Close the left end of a bench heater's housing and anchor one upright of the rack behind it. Measure x inward from the housing's left edge, y back from its front and z up from the bench.

The housing is 1.5 mm sheet. Its floor's top is at z 9.5 and its rear wall's inside at y 169.5. The front's outside stands at y 0 up to z 32, leans back to y 26.8 at z 87, then stands upright. The cover's underside is at z 110.5, and its skirt hangs 0.5 outside the housing's edge, so stay within x 0.

Provide threads for:
- M4 from below at x 11, y 14 and 150
- M4 from above at x 11, y 38 and 157
- M6 from behind at x 22, z 26 and 84

The M6 bolts pull up to 100 N each and together carry 160 N down. An M4 earth stud goes at x 11, y 95 on the floor. Expect solvent wipes. We need 300 a year.

One folded sheet can close the end and carry all the threads, so I take 1.5 mm DC01, laser cut, bent and powder coated black.

The panel stands flush with the housing's edge. Three flanges turn inward: 20 mm wide on the floor and under the cover, and 34 mm against the rear wall. The rear one is wider because its M6 nuts sit 22 mm in, which leaves 12 mm from hole centre to edge.

The sheet is too thin to tap, so the holes take clinch nuts: 5.4 mm for M4 and 8.7 mm for M6. A 4 mm hole takes the earth stud. Nuts and stud are pressed in before the powder, which is masked off their threads and off a 10 mm circle round the stud on the flange's upper face, so that the earth lug lies on bare steel. Under the pull of the upright's bolts the M6 nuts draw the flange against the rear wall.

The front edge follows the sloping wall with 0.5 mm of play and has no flange. The flanges stop short of each other at the corners, so each bends freely.

The model, in build123d:

```python
"""Left end. Here x = 0 is the middle of the housing, whose left edge lies at x = -380; y and z are as in the brief."""

from math import acos, hypot, radians, sin, tan
from build123d import *

CASE_W, CASE_D, CASE_T, FOOT_H, KNEE_Z, BROW_Z, COVER_Z, SLOPE = 760, 171, 1.5, 8, 32, 87, 112, 26
BROW_Y = (BROW_Z - KNEE_Z) * tan(radians(SLOPE))
FLOOR_Z, CEILING_Z = FOOT_H + CASE_T, COVER_Z - CASE_T
COVER_PLAY = 0.5
FLANGE_W = 20
REAR_FLANGE_W = 34
CORNER_X, FLOOR_SCREW_Y, COVER_SCREW_Y = 369, (14, 150), (38, 157)
MAST_BOLT_X = 358
MAST_BOLT_Z = (26, 84)
END_EARTH_Y = 95


def rounded(points):
    """Turns each corner (u, v, radius) into a line and an arc (u, v, u on the way, v on the way)."""
    out = []
    for i, p in enumerate(points):
        if len(p) != 3:
            out.append(p)
            continue
        at = Vector(p[:2])
        a, b = ((Vector(points[k % len(points)][:2]) - at).normalized() for k in (i - 1, i + 1))
        half = acos(a.dot(b)) / 2
        start, end, mid = at + a * (p[2] / tan(half)), at + b * (p[2] / tan(half)), at + (a + b).normalized() * (p[2] / sin(half) - p[2])
        out += [(start.X, start.Y), (end.X, end.Y, mid.X, mid.Y)]
    return out


def outline(points, plane=Plane.XZ):
    """The face inside a closed row of points, corners and arcs."""
    points = rounded(points)
    edges = [Edge.make_three_point_arc(a[:2], b[2:], b[:2]) if len(b) == 4 else Edge.make_line(a[:2], b)
             for a, b in zip(points, points[1:] + points[:1]) if hypot(a[0] - b[0], a[1] - b[1]) > 1e-6]
    return plane * Face(Wire(edges))


def strip(points, t, plane):
    """The section of a sheet that lies left of the points, bent with an inner radius of t."""
    ways = [(Vector(b) - Vector(a)).normalized() for a, b in zip(points, points[1:])]
    near, far = [], []
    for p, a, b in zip(points, ways[:1] + ways, ways + ways[-1:]):
        q = Vector(p) + Vector(0, 0, t).cross(a + b) / (1 + a.dot(b))
        radii = ((), ()) if a == b else ((2 * t,), (t,)) if a.cross(b).Z > 0 else ((t,), (2 * t,))
        near.append((*p, *radii[0]))
        far.append((q.X, q.Y, *radii[1]))
    return outline(near + far[::-1], plane)


def cut(depth):
    """Cuts the last sketch both ways."""
    extrude(amount=depth, both=True, mode=Mode.SUBTRACT)


def holes(d, places):
    with Locations(*places):
        Circle(d / 2)


def make_right_end():
    x, bend, back, play = CASE_W / 2, 2 * CASE_T, CASE_D - CASE_T, CASE_T + COVER_PLAY
    low, high, drop = FLOOR_Z + bend, CEILING_Z - bend, play * tan(radians(SLOPE / 2))
    with BuildPart() as part:
        extrude(outline([(bend, low), (back - bend, low), (back - bend, high), (BROW_Y + play, high), (BROW_Y + play, BROW_Z - drop),
                         (play, KNEE_Z - drop), (play, low + bend)], Plane.YZ.offset(x)), CASE_T, dir=(-1, 0, 0))
        rear = Plane.XZ.offset(bend - back)
        extrude(strip([(x - FLANGE_W, FLOOR_Z), (x, FLOOR_Z), (x, low)], CASE_T, rear), back - 2 * bend, dir=(0, -1, 0))
        extrude(strip([(x, high), (x, CEILING_Z), (x - FLANGE_W, CEILING_Z)], CASE_T, rear), back - bend - BROW_Y - play, dir=(0, -1, 0))
        extrude(strip([(x, back - bend), (x, back), (x - REAR_FLANGE_W, back)], CASE_T, Plane.XY.offset(low)), high - low, dir=(0, 0, 1))
        for z, ys in ((FLOOR_Z, FLOOR_SCREW_Y), (CEILING_Z, COVER_SCREW_Y)):
            with BuildSketch(Plane.XY.offset(z)):
                holes(5.4, [(CORNER_X, y) for y in ys])
            cut(bend)
        with BuildSketch(Plane.XY.offset(FLOOR_Z)):
            holes(4, [(CORNER_X, END_EARTH_Y)])
        cut(bend)
        with BuildSketch(Plane.XZ.offset(-back)):
            holes(8.7, [(MAST_BOLT_X, z) for z in MAST_BOLT_Z])
        cut(bend)
    return part.part


result = mirror(make_right_end(), Plane.YZ)
```
